Each arm of a toy robot is driven through a rubber ring, so a child can still pose it by hand. This cap squeezes the ring against the arm's hub. A robot has two, which makes 200,000 a year.

Measured from the shoulder axis and the end face of the driving shaft:
- The shaft's end is about 7 mm across, with a central hole for a 2.3 mm screw (head 4.4 mm).
- The end face has two opposite notches, from 2.0 mm off the axis outward, 1.6 mm wide and 1.3 mm deep.
- The O-ring, 7 mm inside with a 2 mm cord, lies greased round the shaft. The arm's hub, 11.0 mm across at the ring, is 1.65 mm below the end face.
- The arm slips at about 0.06 N m, in either direction, many times. The screw must not work loose.

Posing the arm drags the ring round, and the ring drags the cap. If only the screw held the cap, that drag would undo it. So two keys under the cap drop into the shaft's notches and take the torque.

At 2.7 mm from the axis, 0.06 N m puts 11 N on each key. At its 1.2 × 1.4 mm root that is under 7 MPa in shear and about 17 MPa in bending, which acetal carries without trouble. Acetal also suits so small a moulding, made in a plain two-plate mould.

The cap is a flat disc, 11.4 mm across. Like the hub's 11.0 mm face, it covers the whole band where the squeezed ring touches, so both press on the ring alike. It seats on the shaft's end, and this sets the squeeze: the 2 mm cord is pressed to 1.65 mm, or by 17.5%, however hard the screw is driven. The disc is 1.5 mm thick, with a 2.5 mm hole for the screw. The keys are 1.2 mm deep and end 0.1 mm above the notch's floor, so they never hold the cap off its seat.

The model, in FreeCAD:

```python
"""Friction cap. Squeezes the arm's ring; its keys keep the ring's drag off the screw."""

import FreeCAD as App
import Part
from FreeCAD import Vector

SCREW_HOLE_D = 2.5
CAP_D = 11.4
CAP_T = 1.5
CAP_KEY_W = 1.4


def cap_keys(level, grow=0):
    """The two keys under a friction cap, or their notches in the driving shaft."""
    half = CAP_KEY_W / 2 + grow
    inner, outer = 2.1 - grow, 3.3 + 5 * grow
    depth = 1.2 + grow
    key = Part.makeBox(outer - inner, 2 * half, depth, Vector(inner, -half, level - depth))
    return [key, key.rotated(Vector(0, 0, 0), Vector(0, 0, 1), 180)]


part = Part.makeCylinder(CAP_D / 2, CAP_T)
part = part.cut(Part.makeCylinder(SCREW_HOLE_D / 2, CAP_T))
part = part.multiFuse(cap_keys(0)).removeSplitter()

result = part
Part.show(result)
```
